This part connects the two earth strips on the sides of a household plug to the earth terminal of a 16 A socket. The strips are 32 mm apart; press each with at least 4 N.

Take the seat at the middle of the socket's well as datum. The well's floor is 1.3 mm above it and the rim 18.8 mm. The seat is the bottom of a groove, 5.9 mm wide there and 6.2 mm at the top. It is flat to 15 mm from the axis and then falls away by 0.3 mm. The groove's end walls are 19.7 mm from the axis at the bottom and 21 mm at a height of 17.3 mm. A brass rivet with a 2.4 mm spigot clamps the part at the centre.

Plugs arrive from above, thousands of times, in damp air. A 16 A breaker clears faults. 100,000 a year.

One strip serves both sides, so there is a single joint, at the rivet. It is 0.6 mm phosphor bronze, which springs and conducts, blanked and bent in one run and nickel-plated against damp.

The strip lies across the seat, turns up at each end and curls inward and down. The curls form ramps at 32 degrees to the plug's path and stand 29 mm apart, so a plug spreads each by 1.5 mm. I estimate 6 N per side, to be tested. At the foot that gives 6 x 14.7 / 0.33 = 270 MPa.

The legs lean on nothing beyond 15 mm from the axis, so the ends of the floor strip flex too. The width is 5.5 mm at the foot, where bending is greatest, and tapers to 2.6 mm at the curls. There each leg has only 1.6 mm² of metal, so the fault current needs a test. Inner bend radii are 1.2 mm, two thicknesses. A 2.5 mm hole takes the spigot.

The part in FreeCAD (millimetres):

```python
"""Earth bow."""

import math

import FreeCAD as App
import Part
from FreeCAD import Vector

FLANGE = 50
WELL_DEPTH = 17.5
WELL_FLOOR = -9.5
STRIP_T, STRIP_R = 0.6, 1.2
BOW_W = 5.5
BOW_TIP_W = 2.6
BOW_TAPER = (-7, 0)
BOW_BENDS, BOW_TAIL = [(17.4, 90.5, STRIP_R), (14.7, 147.5, STRIP_R), (1.8, 80, STRIP_R)], 3  # ramps of 32 degrees; 29 apart at rest, 6 N each on a plug
RIVET_DOME = 0.7
BOW_SEAT = WELL_FLOOR - RIVET_DOME - STRIP_T
RIVET_SPIGOT = 2.4


def mirrored(half):
    """A symmetric line from its right half."""
    return [(-u, v) for u, v in reversed(half)] + list(half)


def heading(angle):
    """Unit vector in the XZ plane, at an angle from +x toward +z."""
    a = math.radians(angle)
    return Vector(math.cos(a), 0, math.sin(a))


def bent_strip(bends, tail):
    """Side view of a strip that starts on z = 0 and runs toward +x."""
    at, turned = Vector(0, 0, STRIP_T / 2), 0
    inner, outer = [], []
    for straight, angle, radius in bends:
        way = heading(turned)
        centre = at + way * straight + heading(turned + 90) * (radius + STRIP_T / 2)
        for edges, r in ((inner, radius), (outer, radius + STRIP_T)):
            start, middle, end = [centre + heading(turned - 90 + a) * r for a in (0, angle / 2, angle)]
            edges.append(Part.makeLine(start - way * straight, start))
            edges.append(Part.Arc(start, middle, end).toShape())
        turned += angle
        at = centre + heading(turned - 90) * (radius + STRIP_T / 2)
    along = heading(turned) * tail
    across = heading(turned + 90) * (STRIP_T / 2)
    inner.append(Part.makeLine(at + across, at + across + along))
    outer.append(Part.makeLine(at - across, at - across + along))
    tip = Part.makeLine(at + across + along, at - across + along)
    root = Part.makeLine(Vector(0, 0, 0), Vector(0, 0, STRIP_T))
    return Part.Face(Part.Wire(inner + [tip] + outer[::-1] + [root]))


low, high = (z - BOW_SEAT for z in BOW_TAPER)

side = bent_strip(BOW_BENDS, BOW_TAIL)
side.translate(Vector(0, -BOW_W, 0))
arm = side.extrude(Vector(0, 2 * BOW_W, 0))
bow = arm.fuse(arm.mirror(Vector(0, 0, 0), Vector(1, 0, 0))).removeSplitter()

outline = mirrored([(BOW_W / 2, -1), (BOW_W / 2, low), (BOW_TIP_W / 2, high), (BOW_TIP_W / 2, WELL_DEPTH + 1)])
points = [Vector(-FLANGE, u, v) for u, v in outline]
taper = Part.Face(Part.makePolygon(points + points[:1])).extrude(Vector(2 * FLANGE, 0, 0))
bow = bow.common(taper)

bow = bow.cut(Part.makeCylinder(RIVET_SPIGOT / 2 + 0.05, STRIP_T + 2, Vector(0, 0, -1)))

result = bow.removeSplitter()
Part.show(result)
```
